- Driven half of a robot arm's forearm: carries the elbow servo's torque to the next servo.
- Datum: elbow axis (z) and the servos' mid-plane; x along the forearm.
- Elbow horn: 22 mm across, face at z 21, four M2 threads on a 16 mm circle, and a centre screw that must stay reachable.
- Servo case under the forearm rises to z 19.
- Next servo's tail bracket: back face at x 78.5, 24.6 mm wide, with M2 nuts behind holes at y ±8, z 8. Below the mid-plane that face belongs to another piece.
- Stall torque 1.5 N m at the horn. If the arm jams with its wrist bent, all of it can arrive at the bracket.
- Weight counts, as the shoulder lifts it. Indoor use.
- 1,000 a year.

The horn's face and the bracket's back stand at right angles, so the piece is an L with one bend: laser-cut 5052 aluminium, folded and black anodised.

The bend decides the thickness. The arm's torque twists the sheet there, over a strip 11 mm wide. In 2 mm sheet 1,500 N mm gives about 116 N/mm² of shear at the surface, just over the yield near 110, so the worst jam may leave a slight set. Sheet of 1.5 mm would see about 200. Thicker sheet would cure it, but the shoulder has to lift it. Along the strip, in-plane bending at 1.5 N m is only 1,500 / 40 = 37 N/mm².

The eye is 21 mm across and blends into the strip with 6 mm radii. Its 8 mm centre hole leaves the horn's own screw within reach, and the M2 holes are 2.4 mm.

The web widens to 22 mm to take both bracket screws. It stops 0.3 mm short of the mid-plane, so it can't foul the piece below.

CAD program (CadQuery, mm):

```python
"""Forearm horn cheek."""

from math import sqrt

import cadquery as cq

FOREARM = 120
LINK_SHEET = 2  # the web takes the servo's stall torque in torsion
M2_HOLE = 2.4
HORN_FACE = 21
HORN_CIRCLE = 16
BRACKET_BACK = 41.5
WEB_HOLE = 8  # four screws on a 16 mm square
CENTRE_HOLE = 8
EYE_R, STRIP_HALF, EYE_BLEND = 10.5, 5.5, 6
WEB_HALF, WEB_SHOULDER, WEB_NECK, FORK_GAP = 11, 14.5, 17.5, 0.6

length = FOREARM - BRACKET_BACK
top = HORN_FACE + LINK_SHEET
bottom = FORK_GAP / 2
bend = 2 * LINK_SHEET


def fork_section():
    """The upper half of the U that straddles a servo, with the outside of its web at x = length."""
    return (
        cq.Workplane("XZ")
        .moveTo(-EYE_R - 1, top)
        .lineTo(length - bend, top)
        .tangentArcPoint((bend, -bend))
        .lineTo(length, bottom)
        .lineTo(length - LINK_SHEET, bottom)
        .lineTo(length - LINK_SHEET, HORN_FACE - LINK_SHEET)
        .tangentArcPoint((-LINK_SHEET, LINK_SHEET))
        .lineTo(-EYE_R - 1, HORN_FACE)
        .close()
        .extrude(EYE_R + 1, both=True)
    )


def fork_cheek():
    eye_end = sqrt(EYE_R**2 - STRIP_HALF**2)
    return (
        cq.Workplane("XY")
        .circle(EYE_R)
        .extrude(top)
        .union(cq.Workplane("XY").box(length, 2 * STRIP_HALF, top, centered=(False, True, False)))
        .edges(cq.selectors.BoxSelector((eye_end - 1, -EYE_R, 1), (eye_end + 1, EYE_R, top - 1)))
        .fillet(EYE_BLEND)
    )


# nearly as wide as the tail bracket, and nearly up to the bends
web = (
    cq.Workplane("YZ", origin=(length - LINK_SHEET, 0, 0))
    .polyline([
        (WEB_HALF, bottom),
        (WEB_HALF, WEB_SHOULDER),
        (STRIP_HALF, WEB_NECK),
        (-STRIP_HALF, WEB_NECK),
        (-WEB_HALF, WEB_SHOULDER),
        (-WEB_HALF, bottom),
    ])
    .close()
    .extrude(LINK_SHEET)
    .edges(cq.selectors.BoxSelector(
        (length - LINK_SHEET, -WEB_HALF - 1, WEB_SHOULDER - 0.5),
        (length, WEB_HALF + 1, WEB_SHOULDER + 0.5),
    ))
    .fillet(3)
)

web_holes = (
    cq.Workplane("YZ", origin=(length - LINK_SHEET, 0, 0))
    .pushPoints([(-WEB_HOLE, WEB_HOLE), (WEB_HOLE, WEB_HOLE)])
    .circle(M2_HOLE / 2)
    .extrude(LINK_SHEET)
)

# Four M2 holes on the horn's 16 mm circle, round a hole for its centre screw.
horn_pattern = (
    cq.Workplane("XY", origin=(0, 0, HORN_FACE))
    .circle(CENTRE_HOLE / 2)
    .polarArray(HORN_CIRCLE / 2, 0, 360, 4)
    .circle(M2_HOLE / 2)
    .extrude(LINK_SHEET)
)

result = (
    fork_section()
    .intersect(fork_cheek())
    .union(web)
    .cut(web_holes)
    .cut(horn_pattern)
)
```
